The motor controller of a greenhouse trolley sits in an open-topped steel box low in the chassis, where water drips on it. This part closes the box.

- The box measures 225 × 175 mm outside. Its upper edges are level and 1.5 mm thick.
- Inside, 3.2 mm below those edges, a rim carries a 4.8 mm foam gasket. The closed lid should squeeze the gasket to 3.2 mm and no further.
- Four M5 threads in the rim lie at ±75 mm along the length and ±78 mm across, from the box's middle.
- A chassis wall stands 6.5 mm from one long side of the box.
- A fitter must be able to take it off and refit it.
- 300 a year.

Three things keep the water out: an even squeeze on the foam, a drip edge that leads drops past the joint, and a sealing washer under each screw head, because the screws pass through the wet top into the box. The lid's flat area is exactly 225 × 175 mm, so it lands on the box's own edges. They stop it with the gasket at 3.2 mm. The screws are pulled only until the lid touches the edges all round: they sit 8 mm inside the walls, and a harder pull would dish the sheet and crush the foam there.

All four sides turn down 14 mm outside the box. The bends start at the box's outer faces, so their inside radius doesn't hold the lid up. That makes it 231 × 181 mm overall, with 1.6 mm of air round the box and 3.4 mm left to the chassis wall.

It is 1.5 mm S235, laser cut, folded and powder coated. The corners stay open, with a 3 mm relief at the bends and a 0.3 mm seam below it, because they hang outside the sealed joint and need no weld. The four holes are 5.5 mm.

The part in build123d (millimetres):

```python
"""Control lid, drawn upside down: its top face lies on z = 0, and its sides point up."""

from functools import cache
from build123d import *

THIN, THIN_R = 1.52, 1.6
CLEAR = {3: 3.2, 5: 5.5, 6: 6.6, 8: 9, 10: 11, 12: 13.5}  # clearance hole for each screw size
SEAM = 0.2  # gap at a corner, along x and along y
BOX = (225, 175, 90)
BOX_SCREWS = [(x, y) for x in (-75, 75) for y in (-78, 78)]
LID_LIP = 14  # from the lid's top face; it hangs outside the box's walls, so that water drips off
Z = Vector(0, 0, 1)
SIDES = (-1, 1)
CUT = Mode.SUBTRACT


def block(xs, ys, zs, mode=Mode.ADD):
    """A box between two x, two y and two z."""
    with Locations((sum(xs) / 2, sum(ys) / 2, sum(zs) / 2)):
        Box(abs(xs[1] - xs[0]), abs(ys[1] - ys[0]), abs(zs[1] - zs[0]), mode=mode)


def holes(plane, points, d, reach=20):
    """Round holes at points of the plane, cut to each side of it."""
    with BuildSketch(plane) as circles:
        with Locations(*points):
            Circle(d / 2)
    extrude(circles.sketch, amount=reach, both=True, mode=CUT)


def bent(points, t, radius):
    """Section of a bent sheet: one face runs through the points, the metal lies to its left."""
    face = [Vector(p) for p in points]
    lefts = [Z.cross((b - a).normalized()) for a, b in zip(face, face[1:])]
    mitres = [lefts[0], *((m + n) / (1 + m.dot(n)) for m, n in zip(lefts, lefts[1:])), lefts[-1]]
    back = [p + m * t for p, m in zip(face, mitres)]
    with BuildSketch() as section:
        with BuildLine():
            Polyline(*face, *back[::-1], close=True)
        make_face()
        for k in range(1, len(face) - 1):
            inside, outside = (back[k], face[k]) if lefts[k - 1].cross(lefts[k]).Z > 0 else (face[k], back[k])
            fillet(section.vertices().sort_by_distance(inside)[0], radius)
            fillet(section.vertices().sort_by_distance(outside)[0], radius + t)
    return section.sketch


def fold_xz(points, t, radius, ys):
    """A sheet bent through points (x, z), between two y."""
    extrude(Plane.XZ.offset(-ys[1]) * bent(points, t, radius), amount=ys[1] - ys[0])


def fold_yz(points, t, radius, xs):
    """A sheet bent through points (y, z), between two x."""
    extrude(Plane.YZ.offset(xs[0]) * bent(points, t, radius), amount=xs[1] - xs[0])


def tray(length, width, x_walls, y_walls, t=THIN, radius=THIN_R):
    """A tray on z = 0. x_walls, y_walls: heights of the walls at both ends of that axis, 0 for none. The corners close to a seam."""
    def section(size, walls):
        return [(-size / 2, walls[0])] * bool(walls[0]) + [(-size / 2, 0), (size / 2, 0)] + [(size / 2, walls[1])] * bool(walls[1])

    def short(size, walls, by):
        return [s * (size / 2 - by * bool(wall)) for s, wall in zip(SIDES, walls)]

    bend = radius + t
    fold_xz(section(length, x_walls), t, radius, short(width, y_walls, bend))
    fold_yz(section(width, y_walls), t, radius, short(length, x_walls, bend))
    for s, x_wall, y_wall in zip(SIDES, x_walls, y_walls):
        if x_wall:
            block((s * length / 2, s * (length / 2 - t)), short(width, y_walls, t + SEAM), (bend + 0.5, x_wall))
        if y_wall:
            block(short(length, x_walls, t + SEAM), (s * width / 2, s * (width / 2 - t)), (bend + 0.5, y_wall))


@cache
def make_control_lid():
    length, width = [size + 2 * (THIN + THIN_R) for size in BOX[:2]]
    with BuildPart() as lid:
        tray(length, width, [LID_LIP] * 2, [LID_LIP] * 2)
        holes(Plane.XY, BOX_SCREWS, CLEAR[5])
    return lid.part


result = make_control_lid()
```
